This tube carries solvent vapour from a turning flask to a fixed condenser, under full vacuum and at up to 99 °C, and it also turns the flask at up to 300 rpm. Measured from the front end of the collet that grips it on 22 mm, the flask's NS 29/32 socket begins 33 mm ahead and a push-off nut with a 32 × 3 mm thread works just behind that socket; the collet has a 0.4 mm bead 58 to 61 mm back, a lip seal of 21.5 mm free bore rubs 146 mm back, and a drip ring on the 7 mm feed tube inside stands 216 mm back. The tube is pushed in from the flask's side, carries 10 N at 176 mm ahead, meets water, ethanol and acetone, and is needed 3,000 times a year.

Seal, collet and flask all locate on this one piece, so its outside matters most. Borosilicate glass stands the solvents and the heat. It is worked on a glass lathe and annealed; then shank and cone are ground, and the shank is polished because the seal rubs on it.

- **Shank.** It stays at 22 mm from the collet back to the end, so it slides through hub and seal from the front. The end tapers to 20.8 mm, which enters the 21.5 mm lip without cutting it.
- **Wall.** 2.5 mm leaves a 17 mm bore. Bending at the collet is 10 N × 176 mm / 673 mm³ = 2.6 MPa.
- **Groove.** It is 0.5 mm deep, 0.1 mm more than the collet's bead, and leaves 2 mm of glass.
- **Front.** The tube swells to a 32 mm threaded collar, then ends in the 29.2 mm cone.
- **Length.** At 271 mm overall, its rear end stops 10 mm short of the drip ring.

The model, in OpenSCAD:

```openscad
// Vapour tube. Ends in an NS 29/32 cone.
// z runs toward the flask; the collet's front end lies at z = 81 (COLLET_END).

$fn = 96;

COLLET_Z = 20;
COLLET_END = 81;
BEAD_H = 0.4;
BEAD_W = 3;
PUSH_THREAD = 32;
NS29 = 29.2;
NS29_L = 32;
TUBE_D = 22;
TUBE_END = -125;
CONE_Z = 114;
// the vapour tube swells to its threaded collar
SWELL_Z = 85;
COLLAR_Z = 92;

ARC_STEPS = 12;

function xy(p) = [p[0], p[1]];
function unit(v) = v / norm(v);

// The arc of radius r that rounds corner b between its neighbours a and c.
function arc(a, b, c, r) =
    let (
        u = unit(a - b),
        v = unit(c - b),
        half = acos(u * v) / 2,
        centre = b + unit(u + v) * r / sin(half),
        from = b + u * r / tan(half) - centre,
        to = b + v * r / tan(half) - centre,
        sweep = 180 - 2 * half
    )
    [for (i = [0 : ARC_STEPS])
        let (t = sweep * i / ARC_STEPS)
        centre + (from * sin(sweep - t) + to * sin(t)) / sin(sweep)];

// An outline from corners [x, y] and rounded corners [x, y, r].
function outline(points) =
    let (n = len(points))
    [for (i = [0 : n - 1])
        let (p = points[i])
        each len(p) == 3
            ? arc(xy(points[(i + n - 1) % n]), xy(p), xy(points[(i + 1) % n]), p[2])
            : [p]];

// The [r, z] profile revolved about z, closed to the axis at both ends.
module solid(profile) {
    ends = [[0, profile[len(profile) - 1][1]], [0, profile[0][1]]];
    rotate_extrude()
        polygon(outline(concat(profile, ends)));
}

// Both ends of a ground taper whose wide end lies at z.
function cone(wide, length, z) = [
    [wide / 2, z],
    [wide / 2 - length / 20, z + length]
];

r = TUBE_D / 2;
collar = PUSH_THREAD / 2;
groove = r - BEAD_H - 0.1;

// The ground and polished length, with a lead-in for the seal and a groove for the collet's bead.
tube_shank = [
    [r - 0.6, TUBE_END],
    [r, TUBE_END + 2],
    [r, COLLET_Z - 0.8],
    [groove, COLLET_Z + 0.1, 2],
    [groove, COLLET_Z + BEAD_W, 2],
    [r, COLLET_Z + BEAD_W + 0.9],
    [r, COLLET_END - 3]
];

outer = concat(
    tube_shank,
    [
        [r, SWELL_Z, 10],
        [collar, COLLAR_Z, 2],
        [collar, CONE_Z - 5],
        [NS29 / 2, CONE_Z - 3]
    ],
    cone(NS29, NS29_L, CONE_Z)
);

inner = [
    [r - 2.5, TUBE_END - 1],
    [r - 2.5, SWELL_Z + 1, 10],
    [12, COLLAR_Z, 4],
    [12, CONE_Z],
    [10.6, CONE_Z + NS29_L + 1]
];

module vapour_tube() {
    difference() {
        solid(outer);
        solid(inner);
    }
}

vapour_tube();
```
